A tailless drone carries two upright fins where its outer wings plug on. Each also reaches down as a keel that touches the grass first when the aircraft flares.

Datum: a point on the ground line 200 mm ahead of the main spar; x aft, z up.

- The fin is gripped between two wing ribs, whose section runs from x = 6 to 398 and roughly from z = 21 to 66.
- Through it pass the main spar, 14 mm, at (200, 45); the rear spar, 10 mm, at (290, 42.4); a locking tongue 14 wide and 4 high, centred at (224, 38); and a servo plug 5 wide and 8 high at x = 165, standing on z = 36.
- A wear shoe with a 3.2 mm channel fits its lowest edge, and adds 2.5 mm below it.
- Touchdown: up to 56 N upward on one keel.
- Side air load at 42 m/s.
- Wet grass and stones; 80 a year; must come off for transport.

The fin is a flat plate with loads mostly in its own plane, so painted plywood, laser-cut, does the job. At 3 mm it suits the shoe's channel, and the ribs stiffen it over most of its length.

It is 495 mm long and rises to z = 95, so it stands clear of the wing and carries most of its free area aft, where it steadies the aircraft best. That area still has to be proved in flight.

The lowest edge runs from z = 3 at the heel to z = 10 about 64 mm ahead. With the shoe on, the heel just stays above the ground line and touches first in a flare, and the rising edge rides over the grass.

Spar holes have 0.4 mm of play, so the fin slides on by hand. The slots for tongue and plug are 15 x 5 and 14 x 9 mm. Three long windows save weight where the wing hides them.

CAD program (build123d, mm):

```python
"""Fin, drawn flat in side view from the brief's datum: x runs forward, so the brief's x is negative here; its z lies along y, and the thickness along z."""

from build123d import *

CHORD_Z = 36  # the foam halves meet in the chord plane
PLAY = 0.2
FIN_T = 3
FIN_TOP = [(-1, 36), (-5, 48), (-21, 65), (-58, 77), (-130, 84), (-250, 89), (-400, 94), (-496, 95)]
FIN_AFT = [FIN_TOP[-1], (-470, 66), (-455, 38), (-449, 3)]
FIN_SOLE = [FIN_AFT[-1], (-385, 10)]
FIN_KEEL = [FIN_SOLE[-1], (-320, 19), (-220, 20), (-110, 18), (-42, 20), (-9, 27), FIN_TOP[0]]
FIN_WINDOWS = [(-97, 43, 114, 30), (-258, 41, 44, 25), (-328, 38, 56, 12)]  # x, z, long, high
SPARS = {"Main": (-200, 9, 14, 12, 15.2, 200), "Rear": (-290, 6.4, 10, 8, 11.2, 120)}
LOCK_X = -224
LOCK_W = 14
LOCK_T = 4
LOCK_PLAY = 1
LEAD_X = -165
LEAD_W = 14
CHANNEL_H = 9
CUT = Mode.SUBTRACT
Z = Vector(0, 0, 1)


def joint_holes(z, sleeved):
    """What passes through the wing joint"""
    with BuildSketch() as holes:
        for x, high, tube, _, sleeve, _ in SPARS.values():
            with Locations((x, z + high)):
                Circle((sleeve + PLAY if sleeved else tube + 2 * PLAY) / 2)
        with Locations((LOCK_X, z + LOCK_T / 2)):
            Rectangle(LOCK_W + LOCK_PLAY, LOCK_T + LOCK_PLAY)
        with Locations((LEAD_X, z + CHANNEL_H / 2)):
            RectangleRounded(LEAD_W, CHANNEL_H, 2)
    return holes.sketch


with BuildPart() as fin:
    with BuildSketch() as side:
        with BuildLine():
            for points in (FIN_TOP, FIN_AFT, FIN_KEEL):
                Spline(points)
            Line(FIN_SOLE)
        make_face()
        fillet(side.vertices().sort_by(Axis.X)[:2], 1)
        add(joint_holes(CHORD_Z, False), mode=CUT)
        for x, z, long, high in FIN_WINDOWS:
            with Locations((x, z)):
                SlotOverall(long, high, mode=CUT)
    extrude(amount=FIN_T, dir=Z)

result = fin.part
```
